At the end of its gear train, a robot vacuum's brush roller must plug in and be driven, and must tilt out again by about 9 degrees when the owner cleans it. Design the rotating part that does this. Datum: the gearcase's roller-side face, depth measured inward. The roller's spigot is a crowned hexagon, 7.3 mm across flats, fullest at 3.5 mm and ending at 5.8 mm. An acetal idler of 27 teeth, module 0.8, shift -0.3, lies at 17.2 mm centres from 5.7 to 9.7 mm. The acetal case offers a round bearing hole of 11.45 mm up to 5.5 mm deep, and its cover one of 6.2 mm from 9.9 to 12 mm. Speed is 1,350 rpm, peak torque 0.09 N m, and hair and grit get in. 60,000 a year.

Gear, socket and both journals are one nylon moulding, which runs well in acetal holes and against the acetal idler. The centre distance gives 16 teeth: 0.8 × (16 + 27) / 2 = 17.2 mm. A shift of +0.3 strengthens them and matches the idler. At 0.09 N m they carry 14 N, over a pitch radius of 6.4 mm.

The large journal, 11.2 mm, surrounds the socket, so the spigot is driven inside the bearing and not beyond it. The hexagon is 7.67 mm across flats at its mouth and tapers with the draft to about 7.6 at the spigot's crown. That play of 0.3 mm lets the roller tilt out. It is 8 mm deep, so the spigot never bottoms, and its corners leave at least 1.1 mm of wall.

The small journal is 6 mm. A 3 mm hole cores it from the far end and stops level with the gear's face, 9.7 mm from the datum. The hexagon ends at 8.1 mm, which leaves a 1.6 mm web behind the teeth. With both 1.4 mm nearer the datum, the web would be as thin in line with the hole, but round it a solid ring would stay behind the teeth, 3 mm thick and 4.1 mm wide, nearly twice the web, which could sink and distort them. The deeper hexagon's corners leave 1.3 mm under the teeth.

The part in CadQuery (millimetres):

```python
"""Drive socket."""

import math
import cadquery as cq

SIDES = (-1, 1)
THIN = 1.6
DRAFT = 0.6
SOCKET_TEETH = (0.8, 16, 0.3)
BACKLASH = 0.07
COARSE_W = 4
HEAD_ANGLE = 47
DRIVE_HEX = 7.6
DRIVE_JOURNAL = 11.2
HEAD_H = 10.4
HEAD_LEVELS = {"pinion": 2.1, "second": 2.4, "idler": 5.7}


def polar(r, degrees):
    return r * math.cos(math.radians(degrees)), r * math.sin(math.radians(degrees))


def teeth(workplane, module, count, shift):
    """An involute gear of 20 degrees, with a tooth on +x."""
    pitch, pressure = module * count / 2, math.radians(20)
    base, root, tip = pitch * math.cos(pressure), pitch - module * (1.25 - shift), pitch + module * (1 + shift - 0.1 * (shift > 0))
    thick = module * (math.pi / 2 + 2 * shift * math.tan(pressure)) - BACKLASH

    def half(r):
        a = math.acos(min(base / r, 1))
        return math.degrees(thick / 2 / pitch + math.tan(pressure) - pressure - math.tan(a) + a)

    radii = [root, base, (base + tip) / 2, tip]
    outline = workplane.moveTo(*polar(root, -half(root)))
    for k in range(count):
        up, down = ([polar(r, 360 * k / count + s * half(r)) for r in radii] for s in SIDES)
        outline = (
            outline.lineTo(*up[1])
            .threePointArc(up[2], up[3])
            .lineTo(*down[3])
            .threePointArc(down[2], down[1])
            .lineTo(*down[0])
        )
        if k < count - 1:
            outline = outline.lineTo(*polar(root, 360 * (k + 1) / count - half(root)))
    return outline.close()


def facing_down(height):
    return cq.Workplane(cq.Plane(origin=(0, 0, height), xDir=(1, 0, 0), normal=(0, 0, -1)))


def hexagon(flats, turn):
    corner = flats / 2 / math.cos(math.radians(30))
    return [polar(corner, 60 * k + turn) for k in range(6)]


z = HEAD_LEVELS["idler"]

gear = teeth(cq.Workplane("XY", origin=(0, 0, z)), *SOCKET_TEETH).extrude(COARSE_W)
journal = facing_down(z).circle(DRIVE_JOURNAL / 2).extrude(z - 0.1, taper=DRAFT)
boss = (
    cq.Workplane("XY", origin=(0, 0, z + COARSE_W))
    .circle(6 / 2)
    .extrude(HEAD_H + THIN - z - COARSE_W)
)
drive = (
    cq.Workplane("XY", origin=(0, 0, 0.1))
    .polyline(hexagon(DRIVE_HEX + 0.07, -HEAD_ANGLE))
    .close()
    .extrude(z + COARSE_W - THIN - 0.1, taper=DRAFT)  # leaves an even web behind the teeth
)
bore = facing_down(HEAD_H + THIN).circle(3 / 2).extrude(HEAD_H + THIN - z - COARSE_W, taper=DRAFT)

result = gear.union(journal).union(boss).cut(drive).cut(bore)
```
